We need 1,000 a year of the part that joins pump hose, supply port and two sensors inside a chiller. Positions count from the port's shoulder, which faces the front.

1. Port and hose barb each have a G3/8 thread 11 mm long and a 22 mm hexagon. The port, bored 9 mm, alone carries this part.
2. The barb enters from below, 54.8 mm ahead of the shoulder.
3. A temperature probe, its sheath 3 mm across and 28 mm long from its seat, must stand in the flow, with a pressure sensor beside it. Both enter from above, by G1/4 threads 10 mm long with 19 mm hexagons.
4. All four seal on their faces with captive rings.
5. A neighbour's insulation begins 19 mm right of the port's axis.
6. 4.9 L/min of high-purity water or 30% glycol, 10 to 30 °C, up to 6.2 bar; no copper, brass or plain steel.

Four fittings have to meet in one waterway, in water that rules out brass and plain steel. Acetal suits the water and cuts easily. The block is milled from solid: sections this thick would sink in a mould, and the face seals need flat seats.

One 9 mm bore, as wide as the port's, runs in from the rear and meets the other three holes, so no drilling needs a plug. 

The probe sits straight above the hose barb. In a block 40 mm high, its tip stands in the incoming stream, 1 mm clear of the barb. The sensors' 27 mm spacing leaves 5 mm between their hexagons.

The width of 30 mm keeps 4 mm from the insulation. It leaves 6.7 mm of wall beside the 16.7 mm threads: 0.62 MPa × 8.3 / 6.7 = 0.8 MPa, little for acetal. Threads are cut 15 mm deep, so every fitting seats on its face before it bottoms.

The model, in OpenSCAD:

```openscad
// Manifold.

$fn = 96;

eps = 0.01;

depth = 430;
skin = 1.2;
rear_y = depth - skin;
g_3_8 = 16.66;
g_1_4 = 13.16;
port_body = 22;
port_bore = 9;
pump_port_y = 352;
manifold = 40;
manifold_w = 30;
manifold_l = 70;
manifold_tap = 15;
sensor_y = 379;
tail_y = rear_y - port_body;

manifold_ports = [  // place, rotation, thread, tap drill, its depth
    [[0, 0, 0], [-90, 0, 0], g_3_8, 15.25, 18],
    [[0, pump_port_y - tail_y, -manifold / 2], [180, 0, 0], g_3_8, 15.25, 22],
    [[0, pump_port_y - tail_y, manifold / 2], [0, 0, 0], g_1_4, 11.8, 20],
    [[0, sensor_y - tail_y, manifold / 2], [0, 0, 0], g_1_4, 11.8, 20]
];

// A threaded port going down from z = 0, with the drill's point at its end.
module port(d, drill, drill_depth) {
    rotate_extrude()
        polygon([
            [0, eps],
            [d / 2, eps],
            [d / 2, -manifold_tap],
            [drill / 2, -manifold_tap],
            [drill / 2, -drill_depth],
            [0, -drill_depth - 0.3 * drill]
        ]);
}

difference() {
    translate([-manifold_w / 2, -manifold_l, -manifold / 2])
        cube([manifold_w, manifold_l, manifold]);

    for (p = manifold_ports)
        translate(p[0])
            rotate(p[1])
                port(p[2], p[3], p[4]);

    // The bore that joins the ports.
    translate([0, pump_port_y - tail_y, 0])
        rotate([-90, 0, 0])
            cylinder(d = port_bore, h = tail_y - pump_port_y + eps);
}
```
